A hoist in a cleanroom vehicle lowers its gripper on three flat belts, and this fixed shaft carries the idler over which one of them turns down through 90 degrees. The idler is 25 mm wide, runs on two ball bearings of 10 mm bore and 5 mm width at its ends, and must stay midway between two side plates whose inner faces are 222 mm apart; each plate offers a countersunk hole for an M5 screw on the shaft's axis. In normal lifting the belt pulls with about 100 N, but with 743 N if the gripper snags at its middle and the motor gives its peak torque, and 300 vehicles are built a year.

The load sits in the middle of a long span, and the bearings allow only 10 mm of diameter. So the material has to give the strength.

With the gripper snagged, the belt's two strands load the shaft with 743 x √2 = 1,051 N. The weakest place is the circlip groove, 9.6 mm in diameter: 525 x 98.5 mm/87 mm³ = 594 MPa, if the ends are taken as free to tilt. Stainless 304 would bend for good at about 205 MPa. Quenched and tempered 42CrMo4 yields above 700 MPa. It can rust, so it is nickel-plated.

The shaft is turned from bar, on a centre because it is slender. Two grooves with inner edges 25 mm apart keep the idler in the middle.

Its length is the full 222 mm, so its ends butt against the side plates and hold them apart. An M5 thread 12 mm deep in each end takes the screw, and no hole for the shaft itself has to be bored in the plates.

CAD program (FreeCAD, mm):

```python
"""Far idler shaft."""

import math

import FreeCAD as App
import Part
from FreeCAD import Vector


PITCH = {3: 0.5, 4: 0.7, 5: 0.8, 6: 1}
CLIP_D = 9.6
CLIP_W = 1.1
IDLER_W = 25
IDLER_SHAFT = 10
CHEEK_X = 111


def drill(diameter, start, end):
    return Part.makeCylinder(diameter / 2, abs(end - start), Vector(0, 0, min(start, end)))


def tap(size, face, bottom):
    """Blind threads; the core hole runs three pitches deeper."""
    core_bottom = bottom + math.copysign(3 * PITCH[size], bottom - face)
    return [drill(size, face, bottom), drill(size - PITCH[size], face, core_bottom)]


def shaft(diameter, start, end, lead_in=0.5):
    """A shaft along Z, with chamfered ends."""
    radius = diameter / 2
    profile = Part.makePolygon([
        Vector(0, 0, start),
        Vector(radius - lead_in, 0, start),
        Vector(radius, 0, start + lead_in),
        Vector(radius, 0, end - lead_in),
        Vector(radius - lead_in, 0, end),
        Vector(0, 0, end),
        Vector(0, 0, start),
    ])
    return Part.Face(profile).revolve(Vector(0, 0, 0), Vector(0, 0, 1), 360)


def circlip_places(centres):
    offset = (IDLER_W + CLIP_W) / 2
    return [centre + z for centre in centres for z in (-offset, offset)]


def circlip_grooves(centres):
    grooves = []
    for z in circlip_places(centres):
        base = Vector(0, 0, z - CLIP_W / 2)
        ring = Part.makeCylinder(IDLER_SHAFT, CLIP_W, base)
        grooves.append(ring.cut(Part.makeCylinder(CLIP_D / 2, CLIP_W, base)))
    return grooves


centres = [0]

part = shaft(IDLER_SHAFT, -CHEEK_X, CHEEK_X, 0.2)
for groove in circlip_grooves(centres):
    part = part.cut(groove)
for end in (-1, 1):
    for hole in tap(5, end * CHEEK_X, end * (CHEEK_X - 12)):
        part = part.cut(hole)

result = part.removeSplitter()
Part.show(result)
```
